Design the end wall through which gas enters a small ultra-high-vacuum pump. It closes a 304L body, 2 mm thick at its end, and holds the inlet tube. Heights count from the tube's axis, which lies on the body's centre plane.

- Body section, outside: a channel 60 mm wide from -22.5 to 23.5 mm, and above it a pocket 37 mm wide up to 117.5 mm. Its folded corners have 4 mm outside radii, and 2 mm in the two inner corners at the shoulder.
- Inlet tube: 38.1 mm outside, ending level with the wall's inner face.
- A data plate, 18 × 51 mm, lies flat on the outside, centred at 70.5 mm.
- Magnets are lowered over the pocket after the body is closed. Their covers' edges pass 20 mm from the centre plane, down to 24.5 mm.
- Loads: 1 bar from outside; and 2.3 N m at the tube when the bare body, at most 2.7 kg, hangs from it at 400 °C.
- All joints helium-tight. We need 300 yearly.

The wall has to seal against a stepped body section and let the magnets pass afterwards. A flat 304L plate, laser cut, does this without bends and welds to the body's own steel.

It is 2 mm thick, so its seams join equal thicknesses and melt through. Across the 56 mm inside the channel, 1 bar gives 0.1 × 56² / (2 × 2²) = 39 MPa, against a yield of about 100 MPa at 400 °C. The hanging body adds a couple of 2300 / 38 = 60 N at the top and bottom of the tube, to be tested hot.

The plate covers the ends of the body's walls. Along the channel's sides and floor its rim stands 0.7 mm proud and melts into a rounded bead. Round the pocket and on top of the shoulder it is flush, because the magnet covers pass only 1.5 mm from the pocket. 

The hole is 38.4 mm, which leaves 0.15 mm round the tube for welding.

CAD program (build123d, mm):

```python
"""Inlet wall."""

from build123d import *

SOCKET_D = 38.4
WALL = 2
POCKET_W, CHANNEL_W = 37, 60
FLOOR_Z, SHOULDER_Z, ROOF_Z = -22.5, 23.5, 117.5
BEAD, BEAD_R = 0.7, 0.7  # the end walls' rims melt into beads, which stand proud only below the magnets
port = SOCKET_D
melted = True

with BuildPart() as wall:
    with BuildSketch() as outline:
        with Locations((0, FLOOR_Z - BEAD)):
            Rectangle(POCKET_W, ROOF_Z - FLOOR_Z + BEAD, align=(Align.CENTER, Align.MIN))
            Rectangle(CHANNEL_W + 2 * BEAD, SHOULDER_Z - FLOOR_Z + BEAD, align=(Align.CENTER, Align.MIN))
        for width, z, radius in ((POCKET_W, ROOF_Z, 2 * WALL), (CHANNEL_W, SHOULDER_Z, 2 * WALL),
                                 (POCKET_W, SHOULDER_Z, WALL), (CHANNEL_W, FLOOR_Z, WALL)):
            fillet([outline.vertices().sort_by_distance((s * width / 2, z, 0))[0] for s in (-1, 1)], radius)
    extrude(amount=WALL)
    if melted:
        fillet(wall.faces().filter_by(Axis.Z).edges(), BEAD_R)
    Hole(port / 2)

result = wall.part
```
